Behind the shoulders of a multicopter's passenger, a crossbar holds the top of the back rest and anchors two shoulder straps. Datum: the bar's middle, halfway between the seat's two back posts.

- The posts are 30 mm square aluminium 6061 tube with 2 mm walls, and their inner faces are 320 mm apart. The bar is permanently joined to them.
- Its front face must be flush with the posts' front faces, 15 mm ahead of the datum.
- Back rest and head panel are held to that face by two M5 screws, 28 mm left and right of the middle. Nothing can be reached from behind the wall.
- Straps 45 mm wide wrap round the bar, centred 75 mm left and right. They must not touch a screw or a joint.
- The back rest may push rearward with 400 N, all of it taken here in the worst case.
- One a year.

A length of the posts' own tube, 30 x 30 x 2 mm in 6061, comes out flush at the front and welds to them. It is sawn square at 320 mm.

I check it as a beam on two supports. Each screw brings 200 N, 132 mm from a post, so the moment is 26 N m. With a 7 mm hole in the front wall the stress is about 16 MPa.

The straps can pull far harder. I take 3 kN on each, together nearly nine times the weight of a 70 kg passenger, 85 mm from a post. That is 255 N m and about 153 MPa at the holes, where the tube, in temper T6, yields at some 240 MPa. If the posts held the ends rigid, the welds would see 187 N m and 95 MPa, against about 115 MPa in metal that welding has softened. So the section is settled by fit and not by strength.

A 2 mm wall holds only two and a half turns of M5 thread. The two holes are therefore 7 mm, for blind rivet nuts set from the front. They also let air out while the ends are welded shut.

Each strap covers the bar from 52.5 to 97.5 mm. That is about 20 mm clear of the screw heads and 62 mm from the welds, so they touch neither.

The tube's four long edges are sharp, and would cut into the webbing under load. Where the straps wrap, from 50 to 100 mm on each side of the middle, they are therefore rounded to 2 mm before the bar is welded in. That is 2.5 mm more than the strap on either side, and the corners keep 2 mm of metal. The 255 N m stress the rounded lengths to about 133 MPa, less than at the holes.

The part in CadQuery (millimetres):

```python
"""Harness bar. Carries the top of the back rest; the shoulder straps wrap round it, well away from its welds.
x runs along the bar's axis from its left end, so that the middle of the bar is at x = 160; y points forward, z up."""

import cadquery as cq

SIDES = (1, -1)  # right, left
TUBE = 30
WALL = 2
HALF = TUBE / 2
RAIL_X = 175
BACK_SCREW_X = 28  # back rest to harness bar
SHOULDER_STRAP_X = 75  # the shoulder straps at the bar
STRAP_EDGE_R, STRAP_EDGE_L = 2, 50  # the bar's long edges are rounded under each strap, over this length
RIVET_NUT = {5: (7, 11), 8: (11, 16)}  # thread: hole, length
PAN_X = RAIL_X - HALF
NUT5 = RIVET_NUT[5][0]

tube = (
    cq.Workplane("YZ")
    .rect(TUBE, TUBE)
    .rect(TUBE - 2 * WALL, TUBE - 2 * WALL)
    .extrude(2 * PAN_X)
)

holes = (
    cq.Workplane("XZ", origin=(PAN_X, HALF, 0))
    .pushPoints([(s * BACK_SCREW_X, 0) for s in SIDES])
    .circle(NUT5 / 2)
    .extrude(HALF)
)
tube = tube.cut(holes)

for side in SIDES:  # sharp edges would cut the webbing
    rounded = cq.Workplane("XY").box(STRAP_EDGE_L, TUBE, TUBE).edges("|X").fillet(STRAP_EDGE_R)
    edges = cq.Workplane("XY").box(STRAP_EDGE_L, 2 * TUBE, 2 * TUBE).cut(rounded)
    tube = tube.cut(edges.translate((PAN_X + side * SHOULDER_STRAP_X, 0, 0)))

result = tube
```
